Wanted: the disc that a motor's holding brake clamps between two ground steel plates. It must hold 10 N m at rest, and 10,000 are needed a year.

Springs press the plates together with 498 N. With the brake released they stand 4.2 apart, and the disc then needs 0.2 of free room in total. From the shaft axis: one plate is bored 36, the other 23; three spacers between them leave a free radius of 31.5.

The disc rides on a steel hub with twelve straight-sided teeth, 3.6 wide, root radius 12, tip radius 14.5, edges rounded 0.6 and feet 0.5. It must slide on the hub by its own weight, with little backlash. It may turn at 3,000 rpm when released, and gets to about 100 °C. Wear may add 0.1 to the gap.

Holding torque is friction times force times radius, on two faces. The force is given, so the lining goes as far out as the spacers allow: 51.3 to 62 across once its sloping inner edge is faced, a mean radius of 28.3. With a certified static friction of 0.4 that gives 2 × 0.4 × 498 × 0.0283 = 11.3 N m. The pressure is only 498 / 950 = 0.52 MPa.

The whole disc is one pressing of phenolic friction compound. A separate carrier with glued linings would add two pieces and a bond that can fail.

It is 4 thick over the linings. Inside them the web is set back 0.4 on each face, so that only the outer ring touches, also when worn. The linings are pressed with 0.2 of stock and faced flat and parallel.

The toothed opening follows the hub with 0.07 of play a flank, enough to slide, with a backlash of about 0.6°.

CAD program (FreeCAD, mm):

```python
"""Friction disc."""

import math
import FreeCAD as App
import Part
from FreeCAD import Vector

DISC_D, DISC_T, LINING_ID, LINING_H, LINING_STOCK = 62, 4, 52, 0.4, 0.2
SPLINES = 12
SPLINE_ROOT_R = 12
SPLINE_TIP_R = 14.5
SPLINE_W = 3.6
SPLINE_PLAY = 0.07


def half_section(*points):
    """A closed outline of (radius, z), to be revolved about z."""
    corners = [Vector(r, 0, z) for r, z in points]
    return Part.Face(Part.makePolygon(corners + corners[:1]))


def toothed(root_r, teeth, edge_r, foot_r):
    """A circle with flat-topped teeth (angle, width, top radius), rounded at their edges and feet."""
    flanks = []
    for angle, width, top in sorted(teeth):
        beside = width / 2 + foot_r
        foot = Vector(math.sqrt((root_r + foot_r) ** 2 - beside ** 2), beside, 0)
        start = foot * (root_r / (root_r + foot_r))
        end = Vector(foot.x, width / 2, 0)
        foot_mid = foot + ((start + end) * 0.5 - foot).normalize() * foot_r
        cut = edge_r * (1 - math.sqrt(0.5))
        side = [
            start,
            foot_mid,
            end,
            Vector(top - edge_r, width / 2, 0),
            Vector(top - cut, width / 2 - cut, 0),
            Vector(top, width / 2 - edge_r, 0),
        ]
        turn = App.Rotation(Vector(0, 0, 1), angle)
        p = [turn.multVec(Vector(v.x, -v.y, 0)) for v in side]
        p += [turn.multVec(v) for v in reversed(side)]
        flanks.append(p)

    edges = []
    for p, following in zip(flanks, flanks[1:] + flanks[:1]):
        middle = (p[11] + following[0]).normalize() * root_r
        edges += [
            Part.Arc(p[0], p[1], p[2]).toShape(),
            Part.LineSegment(p[2], p[3]).toShape(),
            Part.Arc(p[3], p[4], p[5]).toShape(),
            Part.LineSegment(p[5], p[6]).toShape(),
            Part.Arc(p[6], p[7], p[8]).toShape(),
            Part.LineSegment(p[8], p[9]).toShape(),
            Part.Arc(p[9], p[10], p[11]).toShape(),
            Part.Arc(p[11], middle, following[0]).toShape(),
        ]
    return Part.Face(Part.Wire(edges))


def spline_outline(play):
    teeth = [(360 * k / SPLINES, SPLINE_W + 2 * play, SPLINE_TIP_R + 2 * play) for k in range(SPLINES)]
    return toothed(SPLINE_ROOT_R + 2 * play, teeth, 0.6, 0.5)


def friction_blank():
    """As moulded, with stock on both linings."""
    inner, rim, low, high = LINING_ID / 2, DISC_D / 2, -LINING_STOCK, DISC_T + LINING_STOCK
    section = half_section((0, LINING_H), (inner - 1, LINING_H), (inner, low), (rim - 0.1, low), (rim, high), (inner, high),
                           (inner - 1, DISC_T - LINING_H), (0, DISC_T - LINING_H))
    blank = section.revolve(Vector(0, 0, 0), Vector(0, 0, 1), 360)
    return blank.cut(spline_outline(SPLINE_PLAY).extrude(Vector(0, 0, DISC_T)))


disc = friction_blank().common(Part.makeCylinder(DISC_D, DISC_T))

result = disc
Part.show(result)
```
